The rear of a 60 mm square servo motor needs a dust-tight, jet-proof cap (IP65) over its encoder. Its joint face is the datum, seen from the rear. A 54 mm spigot with an O-ring enters 7 mm, and a 49 mm circuit board with its wiring reaches back 25 mm. M3 threads for the cap start 5 mm ahead of the joint, 17 mm left and 27 mm above the axis, repeated every quarter turn. Mirrored to them, four screw heads, 5.7 mm across, stand 3.8 mm into the cap. A 2 mm dowel stands 3 mm in, at 11.5 left and 27.3 up. M5 screws on a 70 mm circle at the corners need a straight key past the cap. On top, 23 mm back, a lead enters with a plug 7.6 mm wide and a 12 mm ferrule flange, 0.8 mm thick, under a 19 x 22 mm outlet. 50,000 a year.

Die-cast A380 gives corner recesses, screw notches and a hollow inside in one shot, with 1° of draft outside and 2° inside. The recesses let the fitter's key pass.

Apart from the holes, only what must seal or locate is machined. The joint face is turned, with a 54 mm bore 7.5 mm deep for the spigot and its O-ring. A level seat, 23 mm wide, is milled on top at 29.2 mm from the axis. In it are a 9 mm hole for the plug, a 0.8 mm sink for the ferrule's flange and two M2.5 holes for the outlet.

All four long M3 screws pass outside the bore, so their holes need no seal. The outlet's two M2.5 holes pass through the wall to the encoder, so their screws are set in thread sealant. The long screws' heads sit in notches 5.5 mm deep at the rear corners. Notches of 4.5 mm at the front clear the other screw heads, and a 2.1 mm hole takes the dowel. The cap is 32.8 mm long with a 2.5 mm end wall, and painted black.

CAD program (CadQuery, mm):

```python
"""Encoder cover."""

import math
import cadquery as cq

FRAME, BODY_L = 60, 166.8
RECESS_WALL, RECESS_FLOOR, RIM_R, RECESS_R = 20, 23, 2, 1  # the four long corner recesses
FRAME_SCREW = (17, 27)  # turned four times about the axis
COVER_SCREW = (-17, 27)
NOTCH_W = 6.4  # round a screw head
DRAFT, CORE_DRAFT = 1, 2
STOCK, FACE_STOCK = 0.5, 0.8  # on the castings' turned faces, and on the face that carries the gate
LEAD_IN = 1
LEAD_ANGLE = 20
LEAD = LEAD_IN * math.tan(math.radians(LEAD_ANGLE))
CLEAR = {2: 2.4, 2.5: 2.9, 3: 3.4, 4: 4.5}
FLANGE_T = 8
HOUSING_L = 121
SHIELD_AT = FLANGE_T + HOUSING_L
HOUSING_BORE = 54
FRAME_DOWEL_SPOT = (-11.5, 27.3)
DOWEL_HOLE = 2.1
DOWEL_HOLE_DEEP = 3.5
SHIELD_T = 5
COVER_AT = SHIELD_AT + SHIELD_T
COVER_L = BODY_L - COVER_AT
COVER_EDGE_R, FRONT_NOTCH_DEEP, REAR_NOTCH_DEEP = 1.2, 4.5, 5.5
COVER_END_T, COVER_SEAT_DEEP, COVER_ROOM_R = 2.5, 7.5, 2
COVER_PAD_Y, COVER_PAD_W, COVER_PAD_R, COVER_HOLE_D = 29.2, 23, 3.5, 9  # the board plug passes
FERRULE_D = 12
FERRULE_T = 0.8
FERRULE_PLAY = 0.1
SIGNAL_AT = 157
SIGNAL_L = 19
SIGNAL_SCREW = (5, -7.5)


def tan(degrees):
    return math.tan(math.radians(degrees))


def turn(point, degrees):
    """The point turned about the origin; a corner radius behind it is kept."""
    c, s = math.cos(math.radians(degrees)), math.sin(math.radians(degrees))
    return (point[0] * c - point[1] * s, point[0] * s + point[1] * c, *point[2:])


def around(points, count, start=0):
    return [turn(p, start + 360 * k / count) for k in range(count) for p in points]


def outline(corners):
    """A closed sketch through corners (x, y) or (x, y, radius)."""
    points = [c[:2] for c in corners]
    sketch = cq.Sketch().polygon([*points, points[0]])
    for radius in {c[2] for c in corners if len(c) > 2}:
        spots = [c[:2] for c in corners if c[2:] == (radius,)]
        sketch = (
            sketch.vertices()
            .filter(lambda v: any(math.dist(v.toTuple()[:2], p) < 1e-4 for p in spots))
            .fillet(radius)
            .reset()
        )
    return sketch


def turned(corners):
    """A piece that is round about z, through corners (radius, z)."""
    return cq.Workplane("XZ").polyline(corners).close().revolve(360, (0, 0, 0), (0, 1, 0))


FRAME_CORNERS = around([(FRAME / 2, RECESS_WALL, RIM_R), (RECESS_FLOOR, RECESS_WALL, RECESS_R), (RECESS_WALL, RECESS_FLOOR, RECESS_R), (RECESS_WALL, FRAME / 2, RIM_R)], 4)
COVER_SCREWS = around([COVER_SCREW], 4)
SIGNAL_SCREWS = around([SIGNAL_SCREW], 2)
FAR = FRAME  # beyond any piece
THROUGH_WALL = 7


def from_foot(corners, height, taper):
    """A drafted block that stands on the casting's foot."""
    return (
        cq.Workplane("XY", origin=(0, 0, -FACE_STOCK))
        .placeSketch(outline(corners))
        .extrude(height, taper=taper)
    )


def cover_room():
    r, deep = HOUSING_BORE / 2 - STOCK, COVER_L - COVER_END_T
    room = (
        turned([(0, -FACE_STOCK), (r + FACE_STOCK * tan(CORE_DRAFT), -FACE_STOCK), (r - deep * tan(CORE_DRAFT), deep), (0, deep)])
        .faces(">Z")
        .edges()
        .fillet(COVER_ROOM_R)
    )
    # four corner notches for the screw heads that stand into the cap at the joint, each open to a flat and to its recess
    half = NOTCH_W / 2
    x, y, out = FRAME_SCREW[0] - half, FRAME_SCREW[1] - half, FRAME / 2 + half
    corners = [(x, y, half - 0.1), (RECESS_WALL + 2, y), (RECESS_WALL + 2, out), (x, out)]
    for k in range(4):
        room = room.union(from_foot([turn(c, 90 * k) for c in corners], FRONT_NOTCH_DEEP + FACE_STOCK, CORE_DRAFT))
    return room


def cover_casting():
    seats = COVER_L - REAR_NOTCH_DEEP + FACE_STOCK
    half = NOTCH_W / 2 - seats * tan(DRAFT)
    x, y = COVER_SCREW[0] + half, COVER_SCREW[1] - half
    notched = around([*FRAME_CORNERS[2:4], (x, FRAME / 2, RIM_R), (x, y, half), (y - RECESS_WALL - RECESS_FLOOR, y, RIM_R)], 4)
    return (
        from_foot(notched, COVER_L + FACE_STOCK, DRAFT)
        .faces(">Z")
        .edges()
        .fillet(COVER_EDGE_R)  # the blend runs on round the screws' notches
        .union(from_foot(FRAME_CORNERS, seats, DRAFT))
        .cut(cover_room())
    )


COVER_SEAT = [(HOUSING_BORE / 2 + LEAD, 0), (HOUSING_BORE / 2, LEAD_IN), (HOUSING_BORE / 2, COVER_SEAT_DEEP)]
COVER_TOP = cq.Plane(origin=(0, COVER_PAD_Y, SIGNAL_AT - COVER_AT), xDir=(0, 0, 1), normal=(0, 1, 0))
COVER_PAD_FRONT = -SIGNAL_L / 2 - 0.5

cover = cover_casting()
cover = cover.cut(turned([(0, -FAR), (FAR, -FAR), (FAR, 0), *COVER_SEAT, (0, COVER_SEAT_DEEP)]))
cover = cover.cut(cq.Workplane("XY").pushPoints(COVER_SCREWS).circle(CLEAR[3] / 2).extrude(FAR))
cover = cover.cut(cq.Workplane("XY").moveTo(*FRAME_DOWEL_SPOT).circle(DOWEL_HOLE / 2).extrude(DOWEL_HOLE_DEEP))

# a level seat for the outlet
cover = cover.cut(
    cq.Workplane(COVER_TOP)
    .moveTo(COVER_PAD_FRONT + SIGNAL_L, 0)
    .rect(2 * SIGNAL_L, COVER_PAD_W)
    .extrude(2)
    .edges("|Y")
    .fillet(COVER_PAD_R)
)
cover = cover.cut(
    cq.Workplane(COVER_TOP)
    .circle(COVER_HOLE_D / 2)
    .pushPoints(SIGNAL_SCREWS)
    .circle(2.5 / 2)
    .extrude(-THROUGH_WALL)
)
# sinks the ferrule's flange
cover = cover.cut(cq.Workplane(COVER_TOP).circle(FERRULE_D / 2 + FERRULE_PLAY).extrude(-FERRULE_T))

result = cover
```
